- Closes the top of a walking robot's flat body and ties six limb servos together.
- Datum: body centre; angles anticlockwise.
- Servo shafts: radius 120 mm at 0°, 60° and so on. A 20 mm disc turns on each and stands 3 mm above the case that the plate lies on. Each case offers two M2 holes at radius 91 mm, 10 mm to each side.
- Twelve M2.5 standoffs: 101 mm out towards 30°, 90° and so on, 22.5 mm to each side.
- Switch panel: one 2.2 mm screw, 101 mm out at 150°.
- Sensor module: two M2 screws, 88 mm out towards 150°, 4 and 20 mm to the anticlockwise side.
- Stop button: 12 mm thread, 88 mm out at 210°.
- Fuses and a battery plug near the middle must be reached from above.
- Each limb pulls or pushes in the plate's plane with about 65 N.
- A radio works underneath. Dry, sandy room.
- Three a year.

The limbs load this plate in its own plane, so a thin flat sheet is enough. At each servo 65 N is shared by two M2 screws: 32 N over 2 × 2 mm is 8 MPa. I rout it from 2 mm phenolic laminate, which lets the radio through; carbon laminate would not.

The outline is a hexagon 216 mm across flats. Its corners end 125 mm out, where the holes for the servo discs would break through them, so each gets a lobe of 15 mm radius with a 21 mm hole, which leaves 0.5 mm round the turning disc and a 4.5 mm rim. The inner corners beside the lobes are rounded to 3 mm.

A hexagonal opening, 129 mm across its rounded corners, gives access to fuses and plug. The ring that remains is still about 52 mm wide at the flats. Standoffs get 2.7 mm holes, M2 screws 2.2 mm, and the stop button 12.2 mm. Further 2.7 mm holes lie in rows along each side; one of them takes the switch panel's screw.

The part in FreeCAD (millimetres):

```python
"""Top plate. z = 0 is its underside, 16 mm above the body's centre."""

import FreeCAD as App
import Part
from FreeCAD import Vector
import math

HIP_R = 120
LIMBS = (1, 2, 3, 4, 5, 6)
DISC_HOLE = 21
CASE_HOLES = [(x, y) for x in (-17, -29) for y in (-10, 10)]
CLEAR_M2 = 2.2
CLEAR_M25 = 2.7
PLAY = 0.2
PLATE_T, APOTHEM, LOBE_R, OPENING_R = 2, 108, 15, 65
ROW_OUTER, ROW_INNER, ROW_PITCH = 101, 76, 22.5
SIDES, PANEL_SIDE, STOP_SIDE = (30, 90, 150, 210, 270, 330), 150, 210
BUTTON_D = 12
STOP_OUT = 88
IMU_AT = (-12, 88)
IMU_HOLES = 8


def turned(point, angle):
    """A point of the plane, turned about the origin."""
    return App.Rotation(Vector(0, 0, 1), angle).multVec(Vector(point[0], point[1], 0))


def on_side(side, along, out):
    """A point of the body's plan, given along one side and outward from the centre."""
    return turned((along, out), side - 90)


def at_hip(k, x, y):
    """A point of the body's plan, given from limb k's swing axis."""
    return turned((HIP_R + x, y), 60 * (k - 1))


SPACER_HOLES = [on_side(s, t, ROW_OUTER) for s in SIDES for t in (-ROW_PITCH, ROW_PITCH)]
TOP_CASE_HOLES = [at_hip(k, *p) for k in LIMBS for p in CASE_HOLES[2:]]
IMU_SCREWS = [on_side(PANEL_SIDE, IMU_AT[0] + t, IMU_AT[1]) for t in (-IMU_HOLES, IMU_HOLES)]
STOP_AT = on_side(STOP_SIDE, 0, STOP_OUT)


def cut_circles(points, d):
    """Cylinders for holes, as a list that the caller subtracts."""
    return [Part.makeCylinder(d / 2, PLATE_T, p) for p in points]


def hexagon(radius):
    """A hexagonal prism as thick as the plate, with a corner on +x."""
    corners = [turned((radius, 0), 60 * i) for i in range(6)]
    wire = Part.makePolygon(corners + corners[:1])
    return Part.Face(wire).extrude(Vector(0, 0, PLATE_T))


def upright_edges(shape):
    """The edges that run through the plate's thickness."""
    return [e for e in shape.Edges if abs(e.CenterOfMass.z - PLATE_T / 2) < 1e-4]


def body_outline():
    """The plate's hexagon, with a lobe and a hole for each limb servo's disc."""
    # each lobe's seam faces the centre, inside the hexagon
    lobe = Part.makeCylinder(LOBE_R, PLATE_T, Vector(-HIP_R, 0, 0))
    lobes = [lobe.rotated(Vector(0, 0, 0), Vector(0, 0, 1), 60 * (k - 1)) for k in LIMBS]
    plan = hexagon(APOTHEM / math.cos(math.radians(30))).fuse(lobes).removeSplitter()
    plan = plan.makeFillet(3, upright_edges(plan))
    return plan.cut(cut_circles([at_hip(k, 0, 0) for k in LIMBS], DISC_HOLE))


def make_top_plate():
    rows = [on_side(s, t, ROW_INNER) for s in SIDES for t in (-ROW_PITCH, 0, ROW_PITCH)] + [on_side(s, 0, ROW_OUTER) for s in SIDES]
    opening = hexagon(OPENING_R)
    opening = opening.makeFillet(3, upright_edges(opening))
    part = body_outline().cut(opening)
    part = part.cut(cut_circles(SPACER_HOLES + rows, CLEAR_M25))
    part = part.cut(cut_circles(TOP_CASE_HOLES + IMU_SCREWS, CLEAR_M2))
    return part.cut(cut_circles([STOP_AT], BUTTON_D + PLAY))


result = make_top_plate()
Part.show(result)
```
